- Holds a spray boom on the rear leg of a drone. The crew removes the boom by hand for transport.
- Joins an aluminium sleeve of 31.75 mm outside diameter on the leg. The boom's axis meets the leg's axis at 111° from the leg's upward direction.
- All distances run along the boom from that crossing.
- The boom is a 20 mm carbon tube that starts at 60 mm.
- A 5 mm hitch pin crosses it at 135 mm, in the plane of leg and boom. The pin has 28.9 mm between its knob and its clip.
- Load: two spray heads, 0.35 kg at 672 mm and 0.45 kg at 850 mm, shaken at 5 g.
- Fertiliser and daily washing; 240 a year.

I use a 6061 tube, sawn and coped to the sleeve, then TIG-welded to it and painted. It is 28.6 mm outside, which fits the pin's 28.9 mm grip.

The bore is opened to 20.5 mm, so a dirty boom still slides out by hand. The tube reaches to 160 mm and so holds the boom over 100 mm. The 0.5 mm of play lets the outer head nod by about 3.7 mm each way, which I accept for the easy removal. The pin hole is 5.1 mm and lies 25 mm inside the mouth.

Bare carbon rubs the paint off the bore and, wet with fertiliser, then corrodes the aluminium until the boom jams. So I ask the boom's designer for an insulating glass outer ply, still 0.2 mm thick once the tube is ground to the same 20 mm. I also ask for resin on the boom's cut end and in its pin holes, which must still measure 5.1 mm for the pin. The socket's bore stays at 20.5 mm, and the play with it.

At the weld the heads and the boom give about 32 N·m. The section modulus is 1,680 mm³, so the stress is 19 MPa, low even for metal softened by welding. The 4 mm wall also gives the weld something to bite on.

CAD program (CadQuery, mm):

```python
"""Boom socket."""

import math
import cadquery as cq

ARM_ANGLE = 45
LEG_RAKE, LEG_SPLAY = 20, 10.5
SOCKET_D = 31.75
BOOM_SOCKET_D = 28.575
BOOM_SOCKET_L = 160
BOOM_ROOT_BOLT = 135
BOOM_SEAT = 20.5
BOOM_PIN_HOLE = 5.1

arm, rake, splay = (math.radians(a) for a in (ARM_ANGLE, LEG_RAKE, LEG_SPLAY))

# between the way up the rear leg and the way out along the boom
BOOM_ANGLE = math.degrees(
    math.acos(-math.cos(arm) * math.sin(rake) - math.sin(arm) * math.cos(rake) * math.sin(splay))
)


def leg_across(angle):
    """The way of the leg, seen from a branch that lies along z."""
    return cq.Vector(math.sin(math.radians(angle)), 0, math.cos(math.radians(angle)))


COPE_LAND = 5  # a coped tube starts this far from the leg's axis

# the sleeve of the leg, which copes the tube
sleeve = (
    cq.Workplane(cq.Plane(origin=(0, 0, 0), xDir=(0, 1, 0), normal=leg_across(BOOM_ANGLE)))
    .circle(SOCKET_D / 2)
    .extrude(2 * BOOM_SOCKET_D, both=True)
)

pin_hole = (
    cq.Workplane("YZ", origin=(0, 0, BOOM_ROOT_BOLT))
    .circle(BOOM_PIN_HOLE / 2)
    .extrude(BOOM_SOCKET_D, both=True)
)

result = (
    cq.Workplane("XY", origin=(0, 0, COPE_LAND))
    .circle(BOOM_SOCKET_D / 2)
    .circle(BOOM_SEAT / 2)
    .extrude(BOOM_SOCKET_L - COPE_LAND)
    .cut(sleeve)
    .cut(pin_hole)
)
```
